- Job: stop the soft neck of an air-driven silicone finger from collapsing where it is clamped, so that its flange can't slip out.
- Datum: the flat air seat that the flange is pressed on.
- The neck has an oval port, 14 × 10 mm. It is straight for the first 7.4 mm, then curves by 1.1° per millimetre.
- At the seat the port widens to 16 × 12 mm, 1 mm deep once the flange is squeezed.
- A rigid lip grips the neck from outside, between 2.4 and 7.4 mm from the seat.
- Air arrives through a 3 mm hole in the middle of the seat and must pass freely both ways, from 60 kPa below ambient to 100 above.
- It must stay in the loose finger during assembly.
- No longer than 15 mm. 800 a year.

The neck needs a stiff core under the whole lip, with air through the middle. I mill it from rectangular acetal bar: smooth against silicone, and proof against juice.

The oval is 14.4 × 10.4 mm, 0.2 mm a side over the port, so the stretched silicone holds it until the hub is closed. Its 12 mm length passes the lip by 4.6 mm and ends where the port has turned only about 5°. The 16 × 12 mm rim, 1 mm thick, fills the widened mouth and is trapped against the seat. A 0.5 mm chamfer leads the other end in.

The 6 mm bore has four times the area of the 3 mm air hole, so it adds no throttle, and leaves 2.2 mm of wall at the narrow sides.

The part in build123d (millimetres):

```python
"""Root support. Keeps the neck from collapsing, so that the flange can't be pulled out."""

from build123d import *

ROOT_BORE_W, ROOT_BORE_H = 14, 10  # the air port in the finger's neck
SUPPORT_L, SUPPORT_BORE, SUPPORT_RIM, SUPPORT_RIM_T = 12, 6, 1, 1
SUPPORT_GRIP = 0.2  # a side: it stretches the port, which holds it until its rim is shut in
LEAD_IN = 0.5
SUPPORT_W, SUPPORT_H = ROOT_BORE_W + 2 * SUPPORT_GRIP, ROOT_BORE_H + 2 * SUPPORT_GRIP
RIM_W, RIM_H = ROOT_BORE_W + 2 * SUPPORT_RIM, ROOT_BORE_H + 2 * SUPPORT_RIM

with BuildPart() as support:
    with BuildSketch():
        SlotOverall(SUPPORT_W, SUPPORT_H)
    extrude(amount=SUPPORT_L)
    chamfer(support.faces().sort_by(Axis.Z)[-1].edges(), LEAD_IN)
    with BuildSketch():
        SlotOverall(RIM_W, RIM_H)
    extrude(amount=SUPPORT_RIM_T)
    Hole(SUPPORT_BORE / 2)

result = support.part
```
